At the tail of an actuator's inner screw, a tie rod's nut has to bear on a stop that is hollow in the middle. Please design the washer between them. It also keeps a loose guide ring from sliding off.

Zero is the stop's tail face, positive toward the nut. That face is 44 mm outside, with a 36 mm hole that has two flats 30 mm apart. The guide ring surrounds the stop. It is 51.8 mm outside and 44.15 mm inside, ends at -0.2, and must stay free to turn. The tie rod is 12 mm in diameter, and its nut is 18 mm across flats. All of this slides in a carbon tube of 52 mm bore, which the washer must not touch.

If the screw breaks, the tie rod pulls 25 kN through the washer. It is dry inside. We build 40 a year.

The nut bears at about 7.6 mm radius and the stop at about 20 mm, so this washer is really a small plate in bending. Across a diameter the moment is 25,000 × (20 - 7.6) / π = 99 N m. The section is 37.5 mm wide and 6 mm thick, which gives about 440 MPa on average. At 4 mm it would be near 990 MPa. The edge of the hole sees more, about 1,000 MPa at 6 mm, and yields a little there, since toughened bar of this size is good for 650 MPa. The whole section gives way only at 650 × 37.5 × 6² / 4 = 219 N m, 2.2 times the moment, so the washer holds the pull but may stay slightly dished. I choose 6 mm and 42CrMo4 as sold, already toughened, with no heat treatment afterwards.

The outside is 50 mm. That covers the guide ring by 2.9 mm all round, enough to retain it, and stays 1 mm clear of the tube. The ring stands 0.9 mm prouder, so it touches the tube first as long as the washer sits central. Nothing on the stop centres it, and the long tie rod gives sideways, so centre it by hand while the nut is tightened. Before the tube goes on, check that the ring stands at least 0.5 mm prouder all round. The washer rests on the stop, not on the ring, which keeps its 0.2 mm of freedom.

A 12.5 mm hole passes the tie rod. The piece is turned from bar with its edges broken 0.3 mm, and oiled.

The model, in CadQuery:

```python
"""Guide washer. Its face on the stop, the brief's zero, lies at Z = 203; +Z runs toward the nut."""

import cadquery as cq

INNER_STROKE = 290
INNER_NUT_END = -118.8
DOG_GAP = 0.5
REAR_DOG_HEIGHT = 5.3
REAR_DOG_ROOM = REAR_DOG_HEIGHT + DOG_GAP
INNER_STOP_FACE = INNER_NUT_END + REAR_DOG_ROOM + INNER_STROKE
INNER_STOP_END = INNER_STOP_FACE + 26

result = (
    cq.Workplane("XY", origin=(0, 0, INNER_STOP_END))
    .circle(50 / 2)
    .circle(12.5 / 2)
    .extrude(6)
    .edges("%CIRCLE")
    .chamfer(0.3)
)
```
